- Seals a cast cover over the belt drive in a robot's forearm. Dust and splashes outside, a dry belt and some grease mist inside.
- x runs along the forearm, y across it from its middle line.
- Cover rim: x 618 to 1094; half height 86 at the rear, 83 at the front; corner radii 22 at the rear, 46 at the front. Its wall is 4.5 thick, with lugs 17 wide round the screws.
- Ten M5 screws: x 655 and 760 at y ±76; x 870 and 962 at y ±75; x 1076 at y ±60.
- Both faces are milled. The gap between them is 1 mm when the screws are tight.
- The cover comes off for belt changes, so the seal must survive refitting.
- 400 a year.

Two milled faces with a 1 mm gap suit a flat gasket. NBR stands grease and can be clamped again after a belt change. It is cut from 1.2 mm sheet, so the screws squeeze it by a sixth, enough to fill tool marks without pushing it out of the joint.

The outside follows the cover's rim, which makes a misplaced gasket easy to see. The band is 7 mm wide. Between the lugs the cover's wall presses only the outer 4.5 mm of it: narrow, so that ten small screws press it well. The other 2.5 mm lie free inside, and make the band wide enough to handle without tearing.

A 7 mm band alone would not surround the screws, whose holes lie at its inner edge. Round each screw it therefore widens to an ear of 8 mm radius, with a 5.5 mm hole. The inner corners where ears meet the band are rounded by 2 mm, since rubber tears from sharp ones.

The shape is the same above and below the middle line, so one gasket fits either side of the forearm.

The part in CadQuery (millimetres):

```python
"""Side gasket."""

import math
import cadquery as cq

CLEAR = {3: 3.4, 4: 4.5, 5: 5.5, 6: 6.6, 8: 9, 10: 11, 12: 13.5, 16: 17.5, 20: 22}
GASKET = 1
SIDE_COVER = dict(x0=618, x1=1094, half=(86, 83), r=(22, 46),
                  screws=[(x, s * y) for x, y in ((655, 76), (760, 76), (870, 75), (962, 75), (1076, 60)) for s in (1, -1)])


def side_cover_outline(inset, thick):
    x0, x1 = SIDE_COVER["x0"] + inset, SIDE_COVER["x1"] - inset
    y0, y1 = (half - inset for half in SIDE_COVER["half"])
    back, front = max(SIDE_COVER["r"][0] - inset, 6), SIDE_COVER["r"][1] - inset
    return (
        cq.Workplane("XY")
        .polyline([(x0, -y0), (x1, -y1), (x1, y1), (x0, y0)])
        .close()
        .extrude(thick)
        .edges("|Z").edges("<X").fillet(back)
        .edges("|Z").edges(">X").fillet(front)
    )


def gasket(rim, opening, screws, d, ear, thick):
    ears = cq.Workplane("XY").pushPoints(screws).circle(ear / 2).extrude(thick)

    def beside_ear(edge):
        p = edge.Center()
        return any(abs(math.dist((p.x, p.y), at) - ear / 2) < 1e-3 for at in screws)

    window = opening.cut(ears).edges("|Z").filter(beside_ear).fillet(2)
    holes = cq.Workplane("XY").pushPoints(screws).circle(CLEAR[d] / 2).extrude(thick)
    return rim.cut(window).cut(holes)


def side_gasket():
    """Cut a fifth thicker than its gap."""
    thick = 1.2 * GASKET
    return gasket(side_cover_outline(0, thick), side_cover_outline(7, thick), SIDE_COVER["screws"], 5, 16, thick)


result = side_gasket()
```
